A gripper's hub, 50 mm across, has to be carried on a robot wrist. This part goes between them and is fitted to the wrist first, while a driver still has room. Datum: tool axis, with 0° midway between the hub's two air ports and angles anticlockwise as seen from the wrist.

- Wrist (ISO 9409-1-50-4-M6): 63 mm flange, 31.5 H7 recess, M6 threads on a 50 mm circle at 0°, 90°, 180°, 270°, and a 6 mm dowel hole on that circle at 135°.
- Hub top: a 19.7 mm pilot, 2 high; a 4.7 mm peg, 3 high, at 0° on a 42 mm circle; M3 screws rising 3.5 mm at 60°, 180°, 300° on the same circle.
- The hub has room for M6 heads only at 90° and 270°.
- Load: gripper and item, 0.5 kg at 1 g, or 0.6 Nm of tilt.
- Mass counts; the whole gripper may weigh 220 g.
- Needed: 200 a year.

The loads are small, so mass and machining time choose the material. Acetal turns quickly and saves about 17 g against aluminium.

The plate is 63 mm across, to match the flange, and 4 mm thick. A 31.4 mm spigot, 3 mm high, centres it in the wrist, and a 20 mm recess, 2.5 mm deep, takes the hub's pilot. Both are turned.

Acetal creeps under a tight screw: 5 Nm on an M6 clamps with about 4 kN. The two wrist holes are therefore 8.5 mm, for steel sleeves that carry the clamp. The dowel hole is 5.95 mm, for a press fit.

Three 5 mm holes take heat-set M3 inserts, and the hub's peg gets a fourth of the same size, so one drill makes all four. Every hole goes right through and is chamfered on the wrist side.

The part in OpenSCAD (millimetres):

```openscad
// Robot plate.

$fn = 180;

plate_d = 63;
plate_t = 4;
plate_edge = 0.4;
wrist_circle = 50;
wrist_angles = [90, 270];
wrist_sleeve_d = 8.5;
wrist_pilot_d = 31.4;  // for the wrist's 31.5 H7 recess
wrist_pilot_h = 3;
wrist_dowel_angle = 135;
wrist_dowel_hole_d = 5.95;
hub_circle = 42;
hub_screw_angles = [60, 180, 300];
hub_pilot_d = 20;
recess_depth = 2.5;
insert_hole_d = 5;
peg_angle = 0;
plate_holes = [
    [wrist_sleeve_d, wrist_circle, wrist_angles],                         // wrist sleeves
    [wrist_dowel_hole_d, wrist_circle, [wrist_dowel_angle]],              // wrist dowel
    [insert_hole_d, hub_circle, concat([peg_angle], hub_screw_angles)]    // inserts and the hub peg
];
eps = 0.01;

module plate_body() {
    plate_r = plate_d / 2;
    wrist_r = wrist_pilot_d / 2;
    hub_r = hub_pilot_d / 2;
    top = plate_t + wrist_pilot_h;

    rotate_extrude()
        polygon([
            [0, recess_depth],
            [hub_r, recess_depth],
            [hub_r, plate_edge],
            [hub_r + plate_edge, 0],
            [plate_r - plate_edge, 0],
            [plate_r, plate_edge],
            [plate_r, plate_t - plate_edge],
            [plate_r - plate_edge, plate_t],
            [wrist_r, plate_t],
            [wrist_r, top - plate_edge],
            [wrist_r - plate_edge, top],
            [0, top]
        ]);
}

// Through hole with a 90 degree countersink on the wrist side
module plate_hole(d) {
    translate([0, 0, -eps])
        cylinder(d = d, h = plate_t + 2 * eps);
    translate([0, 0, plate_t - plate_edge])
        cylinder(r1 = d / 2, r2 = d / 2 + plate_edge + eps, h = plate_edge + eps);
}

difference() {
    plate_body();
    for (hole = plate_holes, angle = hole[2])
        rotate([0, 0, angle])
            translate([hole[1] / 2, 0, 0])
                plate_hole(hole[0]);
}
```
